Design the inner frame of a prosthetic forearm; we need 5 a year. It joins the wrist motor unit to the end plate and carries board and battery. Two outer shells take the bending.

Datum: forearm axis at the end plate's inner face; z up, x toward the back of the hand.
- Motor unit: flat 48 mm disc at z 139, three M3 threads at radius 19 (40°, 180°, 320° from x). A 16 mm motor hangs 64 mm below it at x 17. Leads come through its 14 mm centre bore, inside a 13 mm tube that must not slip down.
- End plate: M3 screws at x −4 and 12, y ±23. A voice module stands on it behind the frame; its lead crosses to the board's side at y 0, close above the plate.
- Board: back face at x 3, M3 holes at y ±21, z 42 and 120.
- Battery: 16.5 × 34 × 54 mm, behind the frame, centred at z 41.
- Shell pads clamp at x 6 and x 8.6, with M3 screws at y ±19, z 129 and y ±23.5, z 12.
- Room: radius 25.5 at the top, 32 at the foot.

Wrist torque: 2.4 N m. Indoors, dry.

The shells take the bending, so this piece mainly locates things and passes 2.4 N m. At three screws on 19 mm radius that is 42 N each, which printed ABS carries easily. The web alone could not take the twist down to the end plate: beside the upper window two strips of 14.4 mm are left, and 3 × 2400 / (28.8 × 2.6²) gives 37 N/mm² of shear, where printed ABS bears some 20. So the shells must carry the twist too, from their upper screws (2400 / 38 = 63 N at each) to their lower ones (2400 / 47 = 51 N), and the wrist must not be loaded while they are off. It is printed lying down, so the layers run along the spine.

The spine is a 2.6 mm web that fills the gap between the shell pads. It has two windows of 22 × 36 mm, and notches at its edges let leads cross from one side to the other. A 4.4 mm disc at the top takes the motor unit's screws, and its 12.2 mm rim keeps the 13 mm tube from slipping down.

Ribs leave the battery 0.5 mm on each side. The board stands on four 7.4 mm bosses. Feet 7 mm high give the end plate's screws depth for brass inserts, since threads cut in ABS would wear when the forearm is opened for service.

The part in FreeCAD (millimetres):

```python
"""Forearm frame. Joins the wrist motor unit (the rotator) to the end plate; the board stands on one side and the battery lies on the other.

The origin lies on the forearm axis, 186 mm above the end plate's inner face: add 186 to a z here to get the brief's z."""

from math import cos, radians, sin
import FreeCAD as App
import Part
from FreeCAD import Vector

WRIST = 190  # height of z 0 above the end plate's outer face
M3_CLEAR = 3.4
INSERT_D = 4
LINER_RIM = 12.2
HOUSING_L = 29
SPUR_MODULE = 0.5
GEAR_TEETH = 51
PINION_TEETH = 17
ROTATOR_X = SPUR_MODULE * (GEAR_TEETH + PINION_TEETH) / 2
STANDOFF_R = 19
STANDOFF_ANGLES = (40, 180, 320)
STANDOFF_L = 15
PLATE_R = 24
PLATE_T = 3
PLATE_BORE = 14
PLATE_Z = -HOUSING_L - STANDOFF_L - PLATE_T
ROTATOR_D = 16
ROTATOR_L = 50
LOCK_L = 14
SPINE_X, SPINE_TOP_T, SPINE_FOOT_H, LEAD_NOTCH_Z = (6, 8.6), 4.4, 7, (-119, -107)
FOREARM_SCREWS = [(s * y, z) for y, z in ((19, -57), (23.5, -174)) for s in (-1, 1)]
END_T = 4
END_SCREWS = [(x, y) for x in (-4, 12) for y in (-23, 23)]
BATTERY = (16.5, 34, 54)
BATTERY_Z = -145
BATTERY_PLAY = 0.5
BOARD_Z = -105
BOARD_X = 3
BOARD_HOLES = [(u, v) for u in (-39, 39) for v in (-21, 21)]


def polar(r, angle):
    return r * cos(radians(angle)), r * sin(radians(angle))


def rod(at, along, d, length):
    return Part.makeCylinder(d / 2, length, Vector(*at), Vector(*along))


def slab(xs, ys, zs):
    size = [abs(b - a) for a, b in (xs, ys, zs)]
    return Part.makeBox(*size, Vector(min(xs), min(ys), min(zs)))


def window(z):
    box = slab(SPINE_X, (-11, 11), (z - 18, z + 18))
    return box.makeFillet(8, [e for e in box.Edges if e.BoundBox.XLength > 1])


END_TOP = END_T - WRIST


def spine_inserts():
    return ([((BOARD_X, v, BOARD_Z + u), (1, 0, 0)) for u, v in BOARD_HOLES]
            + [((x, y, END_TOP), (0, 0, 1)) for x, y in END_SCREWS])


_, wide, long = BATTERY
front, back = SPINE_X

edge = [(22, PLATE_Z - 1), (23, -52), (25, -66), (28.5, -120), (28.5, END_TOP)]
points = [Vector(front, y, z) for y, z in [(-y, z) for y, z in edge] + edge[::-1]]
spine = Part.Face(Part.makePolygon(points + points[:1])).extrude(Vector(back - front, 0, 0))

solids = [rod((0, 0, PLATE_Z), (0, 0, -1), 2 * PLATE_R, SPINE_TOP_T)]
cuts = [window(-82), window(BATTERY_Z)]
for drop, d, depth in ((0, PLATE_BORE, 0.6), (0, LINER_RIM, 2), (1.8, PLATE_BORE + 2, 12.2)):  # way for the leads; its rim keeps the leads' tube from slipping down
    cuts.append(rod((0, 0, PLATE_Z - drop), (0, 0, -1), d, depth))
cuts.append(rod((ROTATOR_X, 0, PLATE_Z), (0, 0, -1), ROTATOR_D + 0.6, LOCK_L + ROTATOR_L + 2))
cuts.append(slab((0, PLATE_R), (-5.5, 5.5), (PLATE_Z - SPINE_TOP_T, PLATE_Z)))
for a in STANDOFF_ANGLES:
    cuts.append(rod((*polar(STANDOFF_R, a), PLATE_Z), (0, 0, -1), M3_CLEAR, SPINE_TOP_T))
for s in (-1, 1):
    solids.append(slab((back, back + 10), (s * (wide / 2 + BATTERY_PLAY), s * (wide / 2 + 2.3)), (BATTERY_Z - long / 2 + 4, BATTERY_Z + long / 2)))
    solids.append(slab((back, back + 10), (-6, 6), (BATTERY_Z + s * (long / 2 + BATTERY_PLAY), BATTERY_Z + s * (long / 2 + 2.5))))
    cuts.append(slab(SPINE_X, (s * 21, s * 30), LEAD_NOTCH_Z))
    solids.append(slab((-8, 16), (s * 19, s * 26.6), (END_TOP, END_TOP + SPINE_FOOT_H)))
for at, along in spine_inserts()[:4]:
    solids.append(rod(at, along, 7.4, back - BOARD_X))
for at, along in spine_inserts():
    cuts.append(rod(at, along, INSERT_D, SPINE_FOOT_H if along[2] else back - BOARD_X))
for y, z in FOREARM_SCREWS:
    cuts.append(rod((front, y, z), (1, 0, 0), M3_CLEAR, back - front))
cuts.append(rod((front, 0, END_TOP), (1, 0, 0), 16, back - front))  # way for the voice module's lead

result = spine.multiFuse(solids).removeSplitter().cut(cuts).removeSplitter()
Part.show(result)
```
